Two battery packs slide into a drone's tray from behind. Something must stop them at the front. One per aircraft, 100 a year.

Datum: the tray's top face, on its centre line, at the plane where the stop meets the packs' cushion.

- Cushion: foam 116 mm wide and 15 mm high, glued to the stop.
- The packs stand on a 2 mm mat, and their edges are rounded to 3 mm.
- Side rails leave 134 mm between them.
- The tray has two 4.5 mm holes, 8.5 mm ahead of the datum and 45 mm either side of the centre.
- A 1.2 mm bulkhead stands on the stop, its lower edge 15 mm above the tray.
- A pipe fitting's opening begins 17.5 mm ahead of the datum.
- The packs weigh 4.98 kg together. A hard stop at 3 g pushes forward with 147 N.
- Leaks may wet it.

The stop needs an upright face for the cushion and a flat foot for the tray's holes. A standard extruded angle of 15 × 15 × 1.5 mm in 6063-T6 has both, so the part is only sawn and drilled.

The 15 mm upright matches the cushion and puts the bulkhead at its height. The foot points forward, away from the packs, so it does not lie under them, and it ends 2.5 mm short of the pipe's opening. The length of 132 mm leaves 1 mm at each side rail.

The packs' flat fronts press on the cushion from 5 mm above the tray to its top at 15 mm. The push therefore acts 10 mm up, 9.25 mm above the middle of the foot: 147 N × 9.25 mm is about 1360 N mm. Over the cushion's 116 mm of width, a 1.5 mm wall has a section modulus of 43.5 mm³. The stress in the upright is about 31 MPa. The foot works harder, as only two bolts hold it, with 680 N mm at each. There the load spreads over the nut's 7 mm and about 7 mm either side; less the 4.5 mm hole, that is 16.5 mm of width, with a section modulus of 6.2 mm³. The stress is about 110 MPa. 6063-T6 yields at about 170 MPa, so the thin angle holds, with a margin of about 1.5. Two 4.5 mm holes take M4 bolts.

The model, in build123d:

```python
"""Stop rail. The origin is at one end, on the tray's top face and the cushion's plane; x points forward, y up and z along the rail. The brief's datum lies at z = 66."""

from build123d import *

CLEAR = {3: 3.4, 4: 4.5, 5: 5.5, 6: 6.4}
RAIL_SIZE = 15
RAIL_T = 1.5
STOP_RAIL_L = 132
STOP_BOLT_X = 45
STOP_BOLT_IN = 8.5
UP = (Align.CENTER, Align.CENTER, Align.MIN)
Y = Vector(0, 1, 0)
Z = Vector(0, 0, 1)


def at(point, way=Z):
    """A place whose z axis points that way."""
    return Location(Plane(point, z_dir=way))


def hole(point, way, d, depth):
    with Locations(at(point, way)):
        Cylinder(d / 2, depth, align=UP, mode=Mode.SUBTRACT)


STOP_RAIL_HOLES = [(STOP_BOLT_IN, STOP_RAIL_L / 2 + x) for x in (-STOP_BOLT_X, STOP_BOLT_X)]
length = STOP_RAIL_L
holes = STOP_RAIL_HOLES

with BuildPart() as part:
    with BuildSketch():
        Rectangle(RAIL_SIZE, RAIL_T, align=(Align.MIN, Align.MIN))
        Rectangle(RAIL_T, RAIL_SIZE, align=(Align.MIN, Align.MIN))
    extrude(amount=length)
    for x, z in holes:
        hole((x, 0, z), Y, CLEAR[4], RAIL_T)

result = part.part
```
